Behind each side beam of a tracked chassis, a bracket holds the travel drive. Its drive plate and surrounding rim form an open section that twists under load. This part must stiffen it.

Datum: the drive's axis, measuring forward and up.

- Rim, 6.35 mm thick: its inner face has 153.65 mm radius round the rear. Straight legs then run forward, the upper falling at 21° and the lower rising at 2°.
- End plate: its rear face is 277.5 mm forward.
- Drive plate: 15.88 mm thick, its middle 86.4 mm inboard of the track's middle plane. This part stands 30.4 mm outboard of the drive plate's middle, in line with a stay beyond the end plate.
- The drive goes in from outboard, and its 244 mm flange must pass.
- Load: 26 kN upward in the track's middle plane.

Yearly need: 300. Outdoor use in mud.

The load acts 86.4 mm outboard of the drive plate, so it twists the bracket with 26 kN × 86.4 mm = 2.2 kNm. As an open section, the drive plate would see about 125 MPa of shear and turn easily. Closing the section with a second wall makes a box about 208 × 30 mm, where the same twist gives 2.2 kNm / (2 × 208 × 30 × 6.35) = 28 MPa.

The wall is 6.35 mm S355, laser cut, the same thickness as the rim it is welded to. Its outline follows the rim's inner face and stands 202 mm high against the end plate.

The rear is open as a fork of 128 mm radius, which leaves 6 mm round the drive's flange as it goes in. The fork's arms run back to where the rim's straight legs meet its arc. Behind that there is no web, because a strip there would add little to the path into the end plate.

The part in build123d (millimetres):

```python
"""Drive web. Makes a box of drive plate and rim, behind the sprocket, so that pull and skid do not twist them; the drive's flange passes its fork"""

import math
from build123d import *

SPROCKET_Y = -730
MEDIUM = 12.7
CROSS_W = 139.7
CROSS_Y = 370
BEAM_REAR = -CROSS_Y - CROSS_W / 2
RIM_R = 160
RIM_T = 6.35
RIM_FALL = 21
RIM_RISE = 2
WEB_HOLE_R = 128
ARM_L = BEAM_REAR - MEDIUM - SPROCKET_Y  # from the drive's axis to the end plate


def polar(r, degrees):
    return r * math.cos(math.radians(degrees)), r * math.sin(math.radians(degrees))


def rim_leg(r, slope):
    """How long a tangent of the circle r is, that closes in at this slope, up to the end plate."""
    return (ARM_L - r * math.sin(math.radians(slope))) / math.cos(math.radians(slope))


def teardrop(r, leg_r):
    """The line round the drive at radius r, x forward; its legs end where those of leg_r meet the end plate."""
    top, bottom = Vector(polar(r, 90 - RIM_FALL)), Vector(polar(r, RIM_RISE - 90))
    with BuildLine() as line:
        Line(top + Vector(polar(rim_leg(leg_r, RIM_FALL), -RIM_FALL)), top)
        ThreePointArc(top, (-r, 0), bottom)
        Line(bottom, bottom + Vector(polar(rim_leg(leg_r, RIM_RISE), RIM_RISE)))
    return line.wire()


def inside_rim():
    edge = teardrop(RIM_R - RIM_T, RIM_R - RIM_T)
    with BuildSketch() as face:
        with BuildLine():
            add(edge)
            Line(edge @ 0, edge @ 1)
        make_face()
    return face.sketch


with BuildPart() as web:
    with BuildSketch():
        add(inside_rim())
        Circle(WEB_HOLE_R, mode=Mode.SUBTRACT)
        Polygon((0, 0), *(polar(2 * RIM_R, angle) for angle in (90 - RIM_FALL, 135, 225, 270 + RIM_RISE)), align=None, mode=Mode.SUBTRACT)
    extrude(amount=RIM_T / 2, both=True)

result = web.part
```
